A pallet transfer car has a rectangular welded frame, 2,600 wide and 2,340 long outside. This beam is one of its 2,340 sides.

- The end beams it meets at the corners are 80 wide and 140 high, with their tops level with this beam's top.
- Two cross beams, 80 wide and 120 high, are welded to its inner face at 660 each side of its middle. Their tops lie 12 below its top.
- A side cover lies on its outer face, with M6 screws at 190 and 570 each side of the middle, 30 and 100 below the top.
- A hood takes an M6 screw from above at 785 each side of the middle, 22 in from the outer face.
- Each cross beam can press down with 2.5 kN as a pallet rolls on.
- Indoor, dusty; 12 a year.

The end beams fix the outline at 80 x 140, so I take the same section in S355 tube with a 6 mm wall. Both ends are sawn at 45 degrees: the outer face measures 2,340 and the inner 2,180, and the corners close without end caps.

With 2.5 kN at each cross beam, 510 from the corner, the moment is 1.28 kN m. The section modulus is about 86,700 mm³, so the stress is 15 MPa. The 6 mm wall earns its place at the screws instead: it gives M6 six full millimetres of thread, and neither cover nor hood needs nuts inside a closed tube.

Eight tapped holes in the outer face take the cover and two in the top take the hood. They are drilled after the frame is welded, so that weld shrinkage doesn't move them. An 8 mm hole in the underside vents the tube while its ends are welded shut.

CAD program (FreeCAD, mm):

```python
"""Side beam. It lies along x with its outer face toward -y; origin in the middle of the tube, 70 below its top.

The heights and screw places in the constants are the car's: there the beam runs along y, and z = 0 lies 195 below its top."""

import FreeCAD as App
import Part
from FreeCAD import Vector

WIDTH, LENGTH = 2600, 2340
TRACK, CLEARANCE = 15, 40  # the tracks' tops over z = 0, where the wheels' flanges reach; the beams over the tracks
BEAM_W, BEAM_H, BEAM_WALL, BEAM_R = 80, 140, 6, 10  # a hollow section and its outer corner radius
TOP = TRACK + CLEARANCE + BEAM_H
BEAM_Z = TOP - BEAM_H / 2
GUARD_Y = 700  # outer face of the guards and of the cross beams
SIDE_SCREWS = [(y, z) for y in (-570, -190, 190, 570) for z in (95, 165)]
HOOD_END_SCREW = (1278, 85)
Y = Vector(0, 1, 0)
Z = Vector(0, 0, 1)
SIDES = (-1, 1)


def rounded_bar(w, h, r, length):
    """A bar along x, centred on the origin, with its long edges rounded."""
    bar = Part.makeBox(length, w, h, Vector(-length / 2, -w / 2, -h / 2))
    return bar.makeFillet(r, [e for e in bar.Edges if e.BoundBox.XLength > length / 2])


def hollow(w, h, wall, r, length):
    return rounded_bar(w, h, r, length).cut(rounded_bar(w - 2 * wall, h - 2 * wall, r - wall, length))


# Each bore: at, along, diameter, depth
SIDE_BEAM_BORES = [
    *[(Vector(s * (GUARD_Y + HOOD_END_SCREW[1]), WIDTH / 2 - BEAM_W / 2 - HOOD_END_SCREW[0], BEAM_H / 2), Z * -1, 6, BEAM_WALL) for s in SIDES],
    *[(Vector(y, -BEAM_W / 2, z - BEAM_Z), Y, 6, BEAM_WALL) for y, z in SIDE_SCREWS]]
BEAM_VENT_BORES = [(Vector(0, 0, -BEAM_H / 2), Z, 8, BEAM_WALL)]  # for welding
bores = BEAM_VENT_BORES + SIDE_BEAM_BORES

# The tube starts overlong; the mitred outline, wider than the tube, cuts its ends at 45 degrees
beam = hollow(BEAM_W, BEAM_H, BEAM_WALL, BEAM_R, LENGTH + 2 * BEAM_W)
long_x = LENGTH / 2 + BEAM_W / 2
short_x = LENGTH / 2 - 3 * BEAM_W / 2
outline = Part.makePolygon([
    Vector(-long_x, -BEAM_W, -BEAM_H),
    Vector(long_x, -BEAM_W, -BEAM_H),
    Vector(short_x, BEAM_W, -BEAM_H),
    Vector(-short_x, BEAM_W, -BEAM_H),
    Vector(-long_x, -BEAM_W, -BEAM_H)])
beam = beam.common(Part.Face(outline).extrude(Vector(0, 0, 2 * BEAM_H)))
beam = beam.cut([Part.makeCylinder(d / 2, depth, at, along) for at, along, d, depth in bores])

result = beam
Part.show(result)
```
